A machine's lead clamp needs a level ledge behind an upright plate, strong enough for a hand that leans on it with 50 N. Measured from the upright's face, its centreline and the ledge's top, the clamp's M4 screws enter at 39 and 64 mm, both 11.5 mm to one side; the upright has M4 threads 10 mm to each side, 13 mm down. A hose fitting reaches down to 4 mm above the ledge and a cylinder's top passes 31 mm below it, and we build 20 a year for a dry workshop.

An angle does this in one piece, so I saw a 36 mm length from 4 mm thick 6063-T6 section, drill and tap it in a jig, tumble it and anodise it. A milled or bent bracket would do no more.

The ledge is 70 mm long, which leaves 6 mm beyond the outer clamp screw's centre. The leg is 20 mm high and ends 11 mm above the cylinder.

The leg is weakest at its two screw holes. A hand at the ledge's end gives 50 N × 68 mm = 3.4 N·m there. The section is (36 − 9) × 4² / 6 = 72 mm³, so the stress is about 47 MPa, well within this alloy. The clamp's M4 threads go right through the 4 mm ledge, and the leg has plain 4.5 mm holes.

The model, in CadQuery:

```python
"""Flat bracket, drawn upside down: z = 0 is the ledge's top, and the leg, which hangs down in use, points to +Z.

X runs out from the upright's face, and y = 0 is the centreline. For use it is turned over about X.
"""

import cadquery as cq

CLEARANCE = {2: 2.2, 3: 3.4, 4: 4.5, 5: 5.5, 6: 6.6, 8: 9}  # ISO 273
BRACKET_L = 70
BRACKET_W = 36
BRACKET_T = 4
BRACKET_LEG, BRACKET_SCREW_Y, BRACKET_SCREW_DROP = 20, [-10, 10], 13
BRACKET_HOLES = [(39, 11.5), (64, 11.5)]

bracket = (
    cq.Workplane("XZ")
    .polyline([
        (0, 0),
        (BRACKET_L, 0),
        (BRACKET_L, BRACKET_T),
        (BRACKET_T, BRACKET_T),
        (BRACKET_T, BRACKET_LEG),
        (0, BRACKET_LEG),
    ])
    .close()
    .extrude(BRACKET_W / 2, both=True)
    .copyWorkplane(cq.Workplane("YZ"))
    .pushPoints([(y, BRACKET_SCREW_DROP) for y in BRACKET_SCREW_Y])
    .circle(CLEARANCE[4] / 2)
    .cutBlind(BRACKET_T)
    .copyWorkplane(cq.Workplane("XY"))
    .pushPoints(BRACKET_HOLES)
    .circle(4 / 2)  # M4, tapped through
    .cutBlind(BRACKET_T)
)

result = bracket
```
